- Job: closes the underside of a small lunar rover's electronics box and carries its battery. 10 a year.
- Datum: middle of the front edge, underside; x rearward, y right, mm.
- Front and rear walls are 140 apart; M3 screws enter from both at y ±28 and ±74, 5 up. Side walls are 160 apart; one M3 from each at x 86, 5 up.
- Battery feet: M3 at x 70 and 110, y ±40. Two small boards: M3 at (28, 7), (28, -31), (37, 28), (19, 28). All seats are 9 up.
- Four metal brackets, 10 wide, pass down through at x 56 and 116, from y ±62.5 outward. Each also rests on the floor, with an M3 from below at y ±55.
- A 26 × 8 contact block is centred at (88, 57).
- Low over the plate lie the battery's body, down to 3.5 up at x 49 to 131 and y within ±35; the drives' motors, 22 across, from the pilots in to y ±40; and on both sides of each bracket a cheek of the side wall, 6 thick, which reaches 5 in from 4 up.
- Drive screw heads reach 3 in past the side walls at x 10.6 and 41.4, 7.8 up. Between them the drives' pilots, 25 across, reach 2 in at x 26, 15 up.
- Harness leads need nine tie points.
- Load: 0.4 kg battery at 20 g. Dust outside.

At ten a year, with this many seats on one plate, powder printing in PA12 needs no tooling and makes bosses and tie posts in one piece. It is printed flat, bosses up.

The plate is 140 × 160 and 2.5 mm thick. At 20 g the battery puts about 20 N on each foot, 20 mm from the nearest bracket screw: roughly 20 MPa over a 20 mm strip, under half of PA12's strength.

The wall screws need depth that the plate lacks, so rims 8.5 wide rise to 10 mm along the front and rear edges and between the brackets at the sides. They take 6 mm long inserts in holes 7 mm deep. Eight 9 mm bosses lift battery and boards to their seats.

The bracket slots are 10.4 wide and open at the edge, so 0.2 mm is left on each side for sealant. Shallow round cuts clear the drives' pilots at the plate's edges and two of the screws' heads in the front rim. Nine posts with eyes hold the leads.

The part in CadQuery (millimetres):

```python
"""Floor, where it sits in the rover: x from the front axle, z from the ground. The brief's datum is at (-26, 0, 85) here."""

from math import cos, radians, sin
import cadquery as cq

NEAR, FAR = -1, 1  # the sign of y on the rover's left and right
SIDES = (NEAR, FAR)
WHEEL_D = 200
AXLE_Z = WHEEL_D / 2
MOUNT_R = 17
PILOT_D = 25
PILOT_L = 10
BODY_FRONT, BODY_REAR, BODY_HALF, BODY_BOTTOM = -30, 118, 88, 85
MID_X = (BODY_FRONT + BODY_REAR) / 2
PANEL = 4
SKIN = 2.5
IN_FRONT = BODY_FRONT + PANEL
IN_REAR = BODY_REAR - PANEL
BOTTOM_ROW = BODY_BOTTOM + 5
END_ROW = (-74, -28, 28, 74)
SIDE_ROW = [MID_X + d for d in (-59, -16, 16, 59)]
SILL_T = 8
FLOOR_RIM_W = 8.5
FLOOR_RIM_H = 10
SILL_HALF, FLOOR_TOP = BODY_HALF - SILL_T, BODY_BOTTOM + SKIN
WASHER_D = 9
HOLD_X = (30, 90)
HOLD_Y = 72
HOLD_T = 10
HOLD_FOOT = 12
HOLD_FILLET = 3.5
CHEEK_T = 6
CELL_PITCH = 20
CELL_X = 34
PACK_X = CELL_X + 1.5 * CELL_PITCH
FRAME_FOOT_X = CELL_PITCH
FRAME_FOOT_Y = 40
BOSS_D, BOSS_TOP = 9, FLOOR_TOP + 6.5
DECK_SCREW_Y = 55
BOARD_INSET = 4
PROTECTION, PROTECTION_AT, IMU, IMU_AT = (32, 46), (2, -12), (26, 20), (2, 28)
DOCK_AT = (62, 57)
DOCK_L = 26
DOCK_W = 8
TAP_RUN = (14.8, 41.5, 107.7)
TIE_POST_W = 4
TIE_POST_L = 6
TIE_BRIDGE = 1.4
TIE_SLOT = (1.2, 3)
TIE_SIZES = {"Wide tie": 3.5, "Tie": 2.5}  # the bundles that they close round
PLAY, PANEL_HOLE = 0.4, 3.6  # on the diameter of a printed seat; M3 clearance between two printed pieces
INSERT_D, INSERT_DEPTH = 3 + 1, 6 + 1


def ring_of(radius, angles, center=(0, 0)):
    return [(center[0] + radius * cos(radians(a)), center[1] + radius * sin(radians(a))) for a in angles]


def block(x0, x1, y0, y1, z0, z1):
    return cq.Workplane("XY", origin=((x0 + x1) / 2, (y0 + y1) / 2, (z0 + z1) / 2)).box(abs(x1 - x0), abs(y1 - y0), abs(z1 - z0))


def tie_post(start, end, part, d):
    """A post with an eye under the tie at that part of the run."""
    x, y, z = (a + (b - a) * part for a, b in zip(start, end))
    top = z - d / 2
    eye = top - TIE_BRIDGE
    post = block(-TIE_POST_W / 2, TIE_POST_W / 2, -TIE_POST_L / 2, TIE_POST_L / 2, FLOOR_TOP, top).cut(
        block(-TIE_POST_W / 2, TIE_POST_W / 2, -TIE_SLOT[1] / 2, TIE_SLOT[1] / 2, eye - TIE_SLOT[0], eye))
    if start[1] == end[1]:  # the run goes along x
        post = post.rotate((0, 0, 0), (0, 0, 1), 90)
    return post.translate((x, y, 0))


FRAME_SEATS = [(PACK_X + d * FRAME_FOOT_X, side * FRAME_FOOT_Y) for side in SIDES for d in (-1, 1)]
MODULE_SEATS = ring_of(PROTECTION[1] / 2 - BOARD_INSET, (90, 270), PROTECTION_AT) + ring_of(IMU[0] / 2 - BOARD_INSET, (0, 180), IMU_AT)
FLOOR_SCREWS = [(x, side * DECK_SCREW_Y) for x in HOLD_X for side in SIDES]
CHEEK_GAP = HOLD_T + PLAY
FLOOR_RIMS = [(IN_FRONT, IN_FRONT + FLOOR_RIM_W, -SILL_HALF, SILL_HALF), (IN_REAR - FLOOR_RIM_W, IN_REAR, -SILL_HALF, SILL_HALF)] + [
    (HOLD_X[0] + CHEEK_GAP / 2 + CHEEK_T + 1, HOLD_X[1] - CHEEK_GAP / 2 - CHEEK_T - 1, side * (SILL_HALF - FLOOR_RIM_W), side * SILL_HALF) for side in SIDES]

MOTOR_RUN_Z = 115.5
RUNS = {
    "front right": ("Wide tie", (20.5, 20, MOTOR_RUN_Z), (20.5, -42, MOTOR_RUN_Z), (0.27, 0.78)),
    "front right plug": ("Wide tie", (40, -42, MOTOR_RUN_Z), (40, -67.3, MOTOR_RUN_Z), (0.5,)),
    **{("taps", side): ("Wide tie", (75, side * TAP_RUN[1], TAP_RUN[2]), (TAP_RUN[0], side * TAP_RUN[1], TAP_RUN[2]), (0.18, 0.75)) for side in SIDES},
    "taps across": ("Wide tie", TAP_RUN, (TAP_RUN[0], -4, TAP_RUN[2]), (0.59,)),
    "thermal": ("Tie", (20.5, 49, 105), (20.5, 61, 105), (0.5,)),
}

floor = block(IN_FRONT, IN_REAR, -SILL_HALF, SILL_HALF, BODY_BOTTOM, FLOOR_TOP)
for rim in FLOOR_RIMS:
    floor = floor.union(block(*rim, FLOOR_TOP, BODY_BOTTOM + FLOOR_RIM_H))

# Room for the front drives' pilots and washers
for side in SIDES:
    drive = cq.Workplane("XZ", origin=(0, side * SILL_HALF, AXLE_Z))
    floor = floor.cut(drive.circle((PILOT_D + 1) / 2).extrude(side * (PILOT_L - SILL_T + 1)))
    floor = floor.cut(drive.pushPoints(ring_of(MOUNT_R, (90, 205, 335))).circle((WASHER_D + 1) / 2).extrude(side * 3.3))

# Bosses, and the holes for the inserts in them and in the rims
seats = FRAME_SEATS + MODULE_SEATS
floor = floor.union(cq.Workplane("XY", origin=(0, 0, FLOOR_TOP)).pushPoints(seats).circle(BOSS_D / 2).extrude(BOSS_TOP - FLOOR_TOP))
floor = floor.cut(cq.Workplane("XY", origin=(0, 0, BOSS_TOP)).pushPoints(seats).circle(INSERT_D / 2).extrude(-INSERT_DEPTH))
for x, depth in ((IN_FRONT, INSERT_DEPTH), (IN_REAR, -INSERT_DEPTH)):
    floor = floor.cut(cq.Workplane("YZ", origin=(x, 0, BOTTOM_ROW)).pushPoints([(y, 0) for y in END_ROW]).circle(INSERT_D / 2).extrude(depth))
for side in SIDES:
    floor = floor.cut(cq.Workplane("XZ", origin=(SIDE_ROW[2], side * SILL_HALF, BOTTOM_ROW)).circle(INSERT_D / 2).extrude(side * INSERT_DEPTH))

for kind, start, end, parts in RUNS.values():
    for part in parts:
        floor = floor.union(tie_post(start, end, part, TIE_SIZES[kind]))

# Slots for the four brackets' feet, holes for their screws, and the contact block's opening
for x in HOLD_X:
    for side in SIDES:
        floor = floor.cut(block(x - CHEEK_GAP / 2, x + CHEEK_GAP / 2, side * (HOLD_Y - HOLD_FOOT / 2 - HOLD_FILLET), side * SILL_HALF, BODY_BOTTOM, FLOOR_TOP))
bottom = cq.Workplane("XY", origin=(0, 0, BODY_BOTTOM))
floor = floor.cut(bottom.pushPoints(FLOOR_SCREWS).circle(PANEL_HOLE / 2).extrude(SKIN))
floor = floor.cut(bottom.center(*DOCK_AT).rect(DOCK_L + PLAY, DOCK_W + PLAY).extrude(SKIN))

result = floor
```
